Two AA cells lie side by side, head to tail, in a toy's battery bay. We need the contact that joins them in series at the rear end.

Take the middle of the bay as datum, with z from the toy's underside. The cells' axes are at x ±7.28, z 10.45. Cells are 49.2 to 50.5 mm long. Plastic ribs back your part at y 27.95, from the deck down to z 9, and equally springy contacts are backed at y -27.95. The bay is open from z 3.2 to a deck at z 18. The deck has two 1.4 mm holes above your part, at x ±7.28, y 27.85.

Each contact should press with 2.5 to 6 N on any cell of that range and carry 1.5 A. It must survive a cell pushed in hard, and stay put with the cells out. We need 40,000 a year.

One strip does both jobs, conductor and spring: 301 stainless spring steel, 0.2 mm thick, nickel-plated, stamped and folded. Bare stainless keeps an oxide film, which makes a poor contact for 1.5 A at these forces.

Two leaves 7 mm wide hang from a 2 mm bar at the cells' spacing. Each back runs down from the deck for 13.5 mm, the first 9 mm along the ribs, folds round at 0.8 mm inside radius, and returns to a crest near the cell's axis. The model shows the leaves pressed by a cell, at 7° to the back. They must be folded 16° further open, to 23°, so that the free crest stands 4.7 mm off the ribs; folded as drawn, they would miss the shortest cell by 0.5 mm. The two ends share the 1.3 mm spread in cell length, so each leaf sees about 0.65 mm of it. At about 2.5 N/mm the shortest cell gets 3.2 N and the longest 4.9 N; I want this measured.

The fold then carries 4.9 N x 7.7 mm / 0.047 mm³, about 800 MPa. When a cell is rammed in, a bent tip lands on the back after about 2.4 mm of travel, at 6 N and nearly 1,000 MPa. Full-hard 301 is only sure to bear 965 MPa, so the strip must be bought in a harder temper, with a yield strength of at least 1,100 MPa and its grain along the leaves. Then the tip lands before the leaf yields. Two barbed tabs, 1.8 mm wide, bite into the deck's 1.4 mm holes.

The model, in CadQuery:

```python
"""Cell bridge. Here x runs down from the deck (z 18 in the brief), y across the bay from its middle, and z from the ribs (y 27.95 in the brief) toward the cells."""

import math
import cadquery as cq

CELL_X = 7.28
CONTACT_T = 0.2
CONTACT_W = 7
CONTACT_R = 0.8
CONTACT_TAB = 1.4
CONTACT_BACK = 13.5
CONTACT_LEAF = 6.8
CONTACT_TIP = 2.6
BRIDGE_BAR = 2
CONTACT_ANGLE = 7
CONTACT_RIDGE = 40
BRIDGE_TAB = [(-1.2, 0.55), (-0.5, 0.9), (-0.5, CONTACT_TAB / 2), (0, CONTACT_TAB / 2)]  # its barbs bite into the deck


def polar(start, length, angle):
    """The point at a length and an angle from the start."""
    a = math.radians(angle)
    return (start[0] + length * math.cos(a), start[1] + length * math.sin(a))


def contact_side():
    """Side view of a contact as it sits: its back along +x on z = 0, a fold, the leaf that returns to a crest, and a tip that lands on the back before the leaf yields.

    Free, its leaf stands 16 degrees further open. At 2.5 N a mm it presses the shortest cell with 3.2 N (1.3 mm) and the longest with 4.9 N (1.95 mm, 810 MPa).
    """
    inner = CONTACT_R
    outer = CONTACT_R + CONTACT_T
    leaf = 90 - CONTACT_ANGLE  # the leaf's outward normal
    tip = leaf + CONTACT_RIDGE  # the tip's outward normal
    fold = (CONTACT_BACK, outer)  # centres of the two bends
    ridge = polar(fold, CONTACT_LEAF, leaf + 90)
    return (
        cq.Workplane("XZ")
        .moveTo(0, 0)
        .lineTo(CONTACT_BACK, 0)
        .threePointArc(polar(fold, outer, (leaf - 90) / 2), polar(fold, outer, leaf))
        .lineTo(*polar(ridge, outer, leaf))
        .threePointArc(polar(ridge, outer, (leaf + tip) / 2), polar(ridge, outer, tip))
        .lineTo(*polar(polar(ridge, outer, tip), CONTACT_TIP, tip + 90))
        .lineTo(*polar(polar(ridge, inner, tip), CONTACT_TIP, tip + 90))
        .lineTo(*polar(ridge, inner, tip))
        .threePointArc(polar(ridge, inner, (leaf + tip) / 2), polar(ridge, inner, leaf))
        .lineTo(*polar(fold, inner, leaf))
        .threePointArc(polar(fold, inner, (leaf - 90) / 2), (CONTACT_BACK, CONTACT_T))
        .lineTo(0, CONTACT_T)
        .close()
    )


def contact(y, tab):
    outline = [(x, -half) for x, half in tab] + [(x, half) for x, half in reversed(tab)]
    barbs = cq.Workplane("XY").polyline(outline).close().extrude(CONTACT_T)
    return contact_side().extrude(CONTACT_W / 2, both=True).union(barbs).translate((0, y, 0))


bridge = cq.Workplane("XY").box(BRIDGE_BAR, 2 * CELL_X, CONTACT_T, centered=(False, True, False))
for y in (-CELL_X, CELL_X):
    bridge = bridge.union(contact(y, BRIDGE_TAB))

result = bridge
```
